- Joins a gearmotor to the housing of a hollow spindle. One robot has two such units: camera pan and gripper roll.
- Datum: the gearmotor's face, height 0, on the common axis.
- Gearmotor: 32 mm body, 17 mm pilot, four M3 threads on a 26 mm circle.
- Housing: end face at height 6, bore 37 mm, four M3 threads on a 42 mm circle, in line with the motor's.
- A bearing's outer ring, 37 mm outside and about 33 mm inside, lies in that bore from height 11 and must be kept there.
- A circlip turns with the spindle just below the bearing; its lugs sweep a radius of 16.8 mm.
- Wires leave the housing 22.3 mm from the axis, midway between two of its threads.
- A tubular motor cover, 48 mm inside, slides over from below and ends at height 6. It has two 3.4 mm holes opposite each other at height 3, each a quarter turn from the wires.
- Torque: 14 N m peak. Greased inside, sheltered by the cover.
- Make 60 a year.

Motor, bearing and cover all have to share one axis, so this is a turned piece: a 47.95 mm disc, 6 mm thick, with a 36.95 mm spigot 5 mm long. The disc's 17 mm bore centres the motor. The spigot centres the plate in the housing and ends against the bearing's outer ring.

The spigot is bored to 34 mm, which clears the circlip's lugs by 0.2 mm and still leaves a ring to press on the bearing.

The motor's screws are countersunk from the spindle side, so nothing stands up under the circlip. At 14 N m they carry 14 / 0.013 / 4 = 269 N each, and the four outer screws 167 N each. 6061-T6 is ample.

A 7 mm slot, open at the rim, lets the wires be laid in sideways. Two M3 threads in the rim hold the motor cover.

The model, in build123d:

```python
"""Spindle plate."""

from collections import namedtuple
from math import acos, atan2, cos, dist, hypot, pi, radians, sin
from build123d import *

PITCH = {3: 0.5, 4: 0.7, 5: 0.8, 6: 1.0, 8: 1.25}
CLEARANCE = {3: 3.4, 4: 4.5, 5: 5.5, 6: 6.6, 8: 9}
LEAD_IN = 0.5


def ring(diameter, count, start=0):
    """Points on a bolt circle."""
    turns = [radians(start + 360 * k / count) for k in range(count)]
    return [(diameter / 2 * cos(a), diameter / 2 * sin(a)) for a in turns]


Motor = namedtuple("Motor", "body pilot circle thread screws shaft reach key")
ROLL_MOTOR = Motor([(32, 50), (26, 40), (22, 22)], 17, 26, 3, 4, 10, 26, 16)
SPIN_WIRE = 22.3
SPIN_PLATE = (0, [(47.95, 6), (36.95, 11)], [(17, 6), (34, 11)])
SPIN_SCREWS = ring(42, 4, 45)
CUT = Mode.SUBTRACT
DOWN = (Align.CENTER, Align.CENTER, Align.MAX)
WAYS = {"+x": (1, 0, 0), "-x": (-1, 0, 0), "+y": (0, 1, 0), "-y": (0, -1, 0), "+z": (0, 0, 1), "-z": (0, 0, -1)}
CENTRE = [(0, 0)]


def frame(origin, z, x):
    return Location(Plane(origin, x_dir=WAYS.get(x, x), z_dir=WAYS.get(z, z)))


def on(side, level, points=CENTRE):
    """Places on the face that looks toward side; a point gives the two other coordinates in their order."""
    k = "xyz".index(side[1])
    return [frame((*p[:k], level, *p[k:]), side, "+y" if k == 0 else "+x") for p in points]


def across(axis, level):
    return {"x": Plane.YZ.offset(level), "y": Plane.XZ.offset(-level), "z": Plane.XY.offset(level)}[axis]


def profile(corners, span, axis="z", mode=Mode.ADD):
    """An outline of tangents round (u, v, radius) corners, anticlockwise, extruded along axis. A hollow corner has a negative radius."""
    corners = [(*c, 0)[:3] for c in corners]
    pairs = list(zip(corners, corners[1:] + corners[:1]))
    normals = [atan2(b[1] - a[1], b[0] - a[0]) - acos((a[2] - b[2]) / hypot(b[0] - a[0], b[1] - a[1])) for a, b in pairs]

    def touch(corner, angle):
        return corner[0] + corner[2] * cos(angle), corner[1] + corner[2] * sin(angle)

    with BuildSketch(across(axis, span[0])) as face:
        with BuildLine():
            for k, (a, b) in enumerate(pairs):
                if a[2]:
                    turn = (normals[k] - normals[k - 1]) % (2 * pi) - (2 * pi if a[2] < 0 else 0)
                    ThreePointArc(touch(a, normals[k - 1]), touch(a, normals[k - 1] + turn / 2), touch(a, normals[k]))
                Line(touch(a, normals[k]), touch(b, normals[k]))
        make_face()
    extrude(face.sketch, span[1] - span[0], dir=WAYS["+" + axis], mode=mode)


def drill(places, d, depth):
    with Locations(*places):
        Cylinder(d / 2, depth, align=DOWN, mode=CUT)


def countersink(places, d, mouth):
    with Locations(*places):
        Cone(d / 2, mouth / 2, (mouth - d) / 2, align=DOWN, mode=CUT)


def tap(places, m, depth):
    """A blind thread, with the tap drill's run-out below it."""
    drill(places, m, depth)
    drill(places, m - PITCH[m], depth + 2 * PITCH[m])


def sunk(places, m, depth):
    drill(places, CLEARANCE[m], depth)
    countersink(places, CLEARANCE[m], 2.24 * m)


def contour(start, steps, inside=False, lead=LEAD_IN):
    """(radius, z) along a stepped shaft or bore, with a lead-in on each edge that stands out, or with the two that a step gives."""
    way, points = -1 if inside else 1, []
    for k, (d, end, *leads) in enumerate(steps):
        begin = steps[k - 1][1] if k else start
        drops = [way * (d - steps[n][0]) / 2 if 0 <= n < len(steps) else d for n in (k - 1, k + 1)]
        first, last = leads or [lead * (d > 0 and drop > 1.5 * lead and end - begin > 2.5 * lead) for drop in drops]
        points += [(d / 2 - way * first, begin), (d / 2, begin + first), (d / 2, end - last), (d / 2 - way * last, end)]
    return [p for k, p in enumerate(points) if k == 0 or dist(p, points[k - 1]) > 1e-6]


def contours(shape):
    """The outside and the inside of a turned piece; thin ends get smaller lead-ins."""
    start, outside, inside = shape
    inside = inside or [(0, outside[-1][1])]
    lead = LEAD_IN if min(outside[k][0] - inside[k][0] for k in (0, -1)) > 4 else 0.3
    return contour(start, outside, False, lead), contour(start, inside, True, lead)


def turned(shape, mode=Mode.ADD):
    outside, inside = contours(shape)
    points = outside + inside[::-1]
    points = [p for k, p in enumerate(points) if p[0] or points[k - 1][0] or points[(k + 1) % len(points)][0]]
    with BuildSketch(Plane.XZ) as half:
        Polygon(*points, align=None)
    revolve(half.sketch, Axis.Z, mode=mode)


def motor_screws(motor):
    return ring(motor.circle, motor.screws, 180 / motor.screws)


with BuildPart() as plate:
    turned(SPIN_PLATE)
    sunk(on("+z", 6, motor_screws(ROLL_MOTOR)), 3, 6)
    drill(on("+z", 6, SPIN_SCREWS), 3.4, 6)
    profile([(SPIN_WIRE, 0, 3.5), (SPIN_WIRE + 5, 0, 3.5)], (0, 6), mode=CUT)
    tap(on("+y", 24, [(0, 3)]) + on("-y", -24, [(0, 3)]), 3, 6)

result = plate.part
```
